A drone's propeller blade folds about a fixed steel sleeve. The blade is moulded in glass-filled nylon, and its root needs a bearing that won't wear or stretch.

- Sleeve: stainless steel, 7.98 mm outside.
- Blade root: 11 mm thick, with a shim against each face; nothing may stand proud. A groove in each face of the root begins 11 mm from the axis.
- Pull at full speed: 2.6 kN, square to the sleeve.
- Motion: 90° either way, by hand, a few times a day; small movements in flight.
- The bearing must never turn or creep in the nylon.
- No lubrication; spray and dust get in.
- 2,400 a year.

Nylon bearing directly on the sleeve would carry 2,600/(8 × 11) = 30 MPa and creep into an oval. A bush 12 mm across spreads the pull over more plastic: 2,600/(12 × 11) = 20 MPa. It also leaves 5 mm of nylon between itself and the grooves.

Phosphor bronze runs dry against stainless steel and doesn't rust. The bore's edges are broken by 0.3 mm, so 10.4 mm of its length bears, at 31 MPa. That is modest for a joint that turns slowly and seldom. The bore is 8.03 mm, which gives 0.05 mm of play on the sleeve.

The bush is turned from bar to the root's full 11 mm, flush with both faces. The blade is moulded round it, and a knurl on the outside keeps it from turning. Its outer edges stay sharp, so that the mould closes on its ends and no nylon runs over them.

The model, in build123d:

```python
"""Root bush."""

from build123d import *

def stepped(start, *steps, edge=0.3, bore=False, sharp=()):
    """The (diameter, place) outline of a turned piece. Each step is (diameter, end); proud corners are broken by edge, but for the sharp places."""
    way, outline = -1 if bore else 1, []
    for k, (d, end) in enumerate(steps):
        before, after = (steps[j][0] if 0 <= j < len(steps) else None for j in (k - 1, k + 1))
        first, last = (edge and at not in sharp and (other is None or way * (d - other) > 4 * edge) for other, at in ((before, start), (after, end)))
        outline += [(d - 2 * way * edge, start), (d, start + edge)] if first else [(d, start)]
        outline += [(d, end - edge), (d - 2 * way * edge, end)] if last else [(d, end)]
        start = end
    return outline


ROOT_T = 11
PIVOT_D = 8
ROOT_BUSH_D = 12
ROOT_BUSH_OUT = stepped(-ROOT_T / 2, (ROOT_BUSH_D, ROOT_T / 2), edge=0)  # knurled
ROOT_BUSH_IN = stepped(-ROOT_T / 2, (PIVOT_D + 0.03, ROOT_T / 2), bore=True)


def half_section(outside, inside=(), axis=Axis.Z):
    """The sketch that is revolved about the axis for a turned piece."""
    plane = Plane(origin=(0, 0, 0), x_dir=(0, 1, 0) if axis == Axis.X else (1, 0, 0), z_dir=(0, 0, -1) if axis == Axis.X else (0, -1, 0))
    inside = list(inside) or [(0, outside[0][1]), (0, outside[-1][1])]
    if inside[0][1] > outside[0][1]:  # a blind bore
        inside = [(0, outside[0][1]), (0, inside[0][1]), *inside]
    with BuildSketch(plane) as section:
        with BuildLine():
            Polyline([(d / 2, z) for d, z in outside + inside[::-1]], close=True)
        make_face()
    return section.sketch


with BuildPart() as bush:
    revolve(half_section(ROOT_BUSH_OUT, ROOT_BUSH_IN), Axis.Z)

result = bush.part
```
